Design the piston rod of an electric cylinder that pushes and pulls with 4.1 kN. Fully out, the leg is 919 mm from pin to pin.

From the rod's lower end: the piston holds it by an M27 × 1.5 thread, 28 mm long, and stops its end face 32 mm inside. A 16 mm ball screw with a 20.2 mm guide on its tip runs inside. Above, the rod slides in a plain bush of 28 mm bore and through a 28 mm wiper. With the leg driven fully in, the wiper's lip stands 339 mm up, and the joint at the rod's upper end must stay outside it. There a plug screws in, M22 × 1.5, 17 mm long.

The rod is exposed to room dust, and runs for hours a day. Make 300 a year.

The screw needs a hollow rod, and the bush and wiper need a hard, smooth one. So it is C45 tube, 28.575 mm with a 4 mm wall, threaded at both ends, ground and hard-chromed. The tube's own bore, 20.575 mm, clears the tip guide and isn't machined.

Buckling isn't critical. Even if the whole 919 mm leg were only this tube, it would carry about 50 kN (π² × 210,000 × 21,000 / 919²). The weakest section is the groove behind the lower thread, 24.75 mm outside. Its 149 mm² see 27 MPa at 4.1 kN.

The rod is 342 mm long, which keeps the plug's joint 3 mm outside the wiper when the leg is fully in. It is ground 0.08 mm under the bush's bore, and the chrome takes 0.03 mm of that. The lower thread is 32 mm long, as deep as the stop lies in the piston, and the 3 mm groove behind it lets the rod reach that stop before its shoulder meets the piston. The upper end is tapped for the plug, 20 mm deep.

The model, in FreeCAD:

```python
"""Rod."""

import FreeCAD as App
import Part
from FreeCAD import Vector

LEAD_IN = 0.5  # chamfer on bores, spigots and shaft ends
RELIEF_W = 3  # groove in which a thread ends
ROD_D, ROD_BORE, ROD_L, ROD_THREAD_L = 28, 20.575, 342, 32  # from 1 1/8 inch tube, wall 4
ROD_THREAD_D, ROD_THREAD_PITCH = 27, 1.5
ROD_PLAY = 0.08  # the chrome takes 0.03 of it
PLUG_THREAD_D = 22
PLUG_THREAD_L = 17


def chamfered(points):
    """The corners of an outline; a third number breaks that corner by so much."""
    out = []
    for k, (r, z, *size) in enumerate(points):
        corner = Vector(r, 0, z)
        if not size:
            out.append(corner)
            continue
        for other in (points[k - 1], points[(k + 1) % len(points)]):
            way = Vector(other[0], 0, other[1]) - corner
            way.normalize()
            out.append(corner + way * size[0])
    return out


def half_section(points):
    """Half of a turned piece's section, from (radius, z) corners."""
    corners = chamfered(points)
    return Part.Face(Part.makePolygon(corners + corners[:1]))


def relief(d, pitch):
    """Radius of the groove in which an outside thread ends."""
    return d / 2 - 0.75 * pitch


ROD_TAP, ROD_SHOULDER = PLUG_THREAD_L + RELIEF_W, ROD_THREAD_L + RELIEF_W


def rod_section():
    r, thread_r = (ROD_D - ROD_PLAY) / 2, ROD_THREAD_D / 2
    relief_r = relief(ROD_THREAD_D, ROD_THREAD_PITCH)
    return [(ROD_BORE / 2, 0, LEAD_IN), (thread_r, 0, 1), (thread_r, ROD_THREAD_L), (relief_r, ROD_THREAD_L), (relief_r, ROD_SHOULDER), (r, ROD_SHOULDER),
            (r, ROD_L, LEAD_IN), (PLUG_THREAD_D / 2, ROD_L), (PLUG_THREAD_D / 2, ROD_L - ROD_TAP), (ROD_BORE / 2, ROD_L - ROD_TAP)]


rod = half_section(rod_section()).revolve(Vector(0, 0, 0), Vector(0, 0, 1), 360)

result = rod
Part.show(result)
```
